A sandblast cabinet collects its grit in a four-sided funnel, and this is the wall for the long sides, front and rear alike: 6,000 a year. Heights count from the bottom of the mouth. The mouth is 84 mm square outside up to 48 mm; from there the funnel widens to 780 × 480 at 419. The short-side plates bring M5 screws 14 mm inside their sloping edges, measured level, at 50, 185, 320 and 455 mm up their slope, and one at the mouth, height 25, 29 mm from the centre. At the top, M6 screws clamp the funnel under the cabinet's floor, with foam tape squeezed to 1 mm between them, at 0, ±150 and ±300 along the side, 266 mm from the centre. The floor frame's lip leaves 855 × 555 mm inside it. The funnel holds 15 kg of grit, which must slide down by itself and not leak.

The given heights and widths put this wall at 62 degrees, steep enough for dry grit. It is 1.2 mm steel, laser cut, folded and powder coated, with every joint face made from the one blank.

At the top a rim folds out level and takes the five M6 screws. It is 852 mm long, so it runs the full length of the floor and the short sides' rims butt against it. At the bottom the plate turns 28 degrees to hang upright as one wall of the mouth.

Each sloping edge has a 24 mm flange, folded 71 degrees, which is the angle that brings it flat against the short-side plate. These flanges lie inside the short plates. A smaller pair does the same at the mouth.

The flanges stop short at the ends so that the bends do not run into each other. That leaves small gaps at the corners, which sealer must close.

The model, in CadQuery:

```python
"""Hopper plate. Front and rear: a rim, a tab for the mouth, and flanges that lie inside the side plates.

The sloping wall lies flat, its outside up at z = 0. The origin is mid-width at the throat, the bend 48 above the
bottom of the mouth, and y runs up the slope. Heights in the constants count from the ground, 397 below the bottom of the mouth.
"""

from math import acos, atan, cos, degrees, hypot, radians, sin, tan
import cadquery as cq

SHEET = 1.2
BEND = 2 * SHEET  # what a square bend takes off a panel's edge
CLEAR = {5: 6, 6: 7.5}  # clearance holes; M5 and M6 take up the scatter of the bends
LAP = 1
HALF_W, HALF_D = 430, 280
FLOOR_Z = 820
FRAME_Z = FLOOR_Z - LAP
RIM_BOLT = 14
BARS_X = range(-300, 301, 150)
RIM_Z, RIM_W, RIM_D, RIM_OUT = FRAME_Z - LAP - 2 * SHEET, 390, 240, 36
MOUTH, THROAT_Z, MOUTH_Z, MOUTH_ROW = 42, 445, 397, 422  # MOUTH is half its width
STEEP, SHALLOW = (degrees(atan((RIM_Z - THROAT_Z) / (rim - MOUTH))) for rim in (RIM_D, RIM_W))
HOPPER_FRONT = cq.Location((0, -MOUTH, THROAT_Z), (180 - STEEP, 0, 0))
HOPPER_SIDE = cq.Location((0, 0, 0), (0, 0, 90)) * cq.Location((0, -MOUTH, THROAT_Z), (180 - SHALLOW, 0, 0))
SEAM, SEAM_ROWS = 24, (50, 185, 320, 455)
BOTH_WAYS = [cq.Location((0, 0, 0), (0, 0, turn)) for turn in (0, 180)]


def spread(up, own, other):
    """Half the width of a hopper wall, `up` its slope from the throat."""
    return MOUTH + up * sin(radians(own)) / tan(radians(other))


def on(face, points):
    return [face * cq.Location((x, y, 0)) for x, y in points]


TAB = cq.Location(cq.Plane.named("YZ", (MOUTH, 0, 0)))
BOLTS = {  # size and places
    "seam": (5, [way * p for way in BOTH_WAYS for p in on(HOPPER_SIDE, [(s * (spread(up, SHALLOW, STEEP) - 14), up) for s in (-1, 1) for up in SEAM_ROWS]) + on(TAB, [(y, MOUTH_ROW) for y in (13 - MOUTH, MOUTH - 13)])]),
    "rim": (6, on(cq.Location((0, 0, FLOOR_Z), (180, 0, 0)), [(x, s * (HALF_D - RIM_BOLT)) for s in (-1, 1) for x in BARS_X] + [(s * (HALF_W - RIM_BOLT), y) for s in (-1, 1) for y in (-190, 0, 190)])),  # five on each long side, three on each short side
}


def setback(angle):
    """From the sharp corner on a blank's upper face to where the bend begins."""
    return (2 * SHEET if angle > 0 else SHEET) * tan(radians(abs(angle) / 2))


def plate(outline, face=cq.Location(), r=0):
    """A flat of sheet; its corners are rounded if r is given."""
    flat = cq.Workplane("XY").polyline(outline).close().extrude(-SHEET)
    if r:
        flat = flat.edges("|Z").fillet(r)
    return cq.Workplane(obj=flat.val().moved(face))


def box(x0, x1, y0, y1):
    return [(x0, y0), (x1, y0), (x1, y1), (x0, y1)]


def mirrored(half):
    return half + [(-x, y) for x, y in reversed(half)]


def fold(a, b, angle, face=cq.Location()):
    """A bend along the edge a-b, the blank on its left. Returns the bend and the plane beyond: origin mid-edge, x toward a, y outward."""
    a, b = cq.Vector(*a), cq.Vector(*b)
    edge = face * cq.Location(cq.Plane((a + b) * 0.5, a - b, cq.Vector(0, 0, 1)))
    centre = -2 * SHEET if angle > 0 else SHEET
    bend = (
        cq.Workplane("XZ")
        .moveTo(0, -SHEET / 2)
        .rect((a - b).Length, SHEET)
        .revolve(abs(angle), (0, centre), (-1 if angle > 0 else 1, centre))
    )
    wall = edge * cq.Location((0, 0, centre), (-angle, 0, 0)) * cq.Location((0, 0, -centre))
    return cq.Workplane(obj=bend.val().moved(edge)), wall


def flange(a, b, angle, width, face=cq.Location(), trim=(0, 0)):
    """A bend and the wall beyond it, `width` over all; its ends are cut back by `trim` at a and b."""
    bend, wall = fold(a, b, angle, face)
    half, flat = hypot(a[0] - b[0], a[1] - b[1]) / 2, width - setback(abs(angle))
    return bend.union(plate([(-half, 0), (half, 0), (half - trim[0], flat), (trim[1] - half, flat)], wall))


def bolt_holes(body, frame, *groups, reach=8):
    """Holes at places of the product, in a piece that stands at `frame`."""
    for group in groups:
        size, places = BOLTS[group]
        drill = cq.Workplane("XY").circle(CLEAR[size] / 2).extrude(reach, both=True).val()
        for place in places:
            body = body.cut(cq.Workplane(obj=drill.moved(frame.inverse * place)))
    return body


low, top = setback(STEEP - 90), (RIM_Z - THROAT_Z) / sin(radians(STEEP)) - setback(-STEEP)
corner = degrees(acos(cos(radians(STEEP)) * cos(radians(SHALLOW))))
inset = SHEET / sin(radians(SHALLOW)) + setback(corner) * hypot(1, spread(1, STEEP, SHALLOW) - MOUTH)
start, end = ((spread(up, STEEP, SHALLOW) - inset, up) for up in (6, top - 2))
tab, drop, wide = MOUTH - SHEET - BEND, THROAT_Z - MOUTH_Z - low, spread(top, STEEP, SHALLOW) - inset

rim_bend, rim = fold((wide, top), (-wide, top), -STEEP)
mouth_bend, mouth = fold((-tab, low), (tab, low), STEEP - 90)
hopper = (
    plate(mirrored([(tab, low), (tab, 3), start, end, (wide, top)]))
    .union(flange(start, end, corner, SEAM, trim=(12, 9)))
    .union(flange((-end[0], end[1]), (-start[0], start[1]), corner, SEAM, trim=(9, 12)))
    .union(rim_bend)
    .union(plate(box(-RIM_W - RIM_OUT, RIM_W + RIM_OUT, 0, RIM_OUT - setback(-STEEP)), rim, r=2))
    .union(mouth_bend)
    .union(plate(box(-tab, tab, 0, drop), mouth))
    .union(flange((tab, 3), (tab, drop), 90, SEAM - 2, mouth))
    .union(flange((-tab, drop), (-tab, 3), 90, SEAM - 2, mouth))
)

result = bolt_holes(hopper, HOPPER_FRONT, "seam", "rim")
```
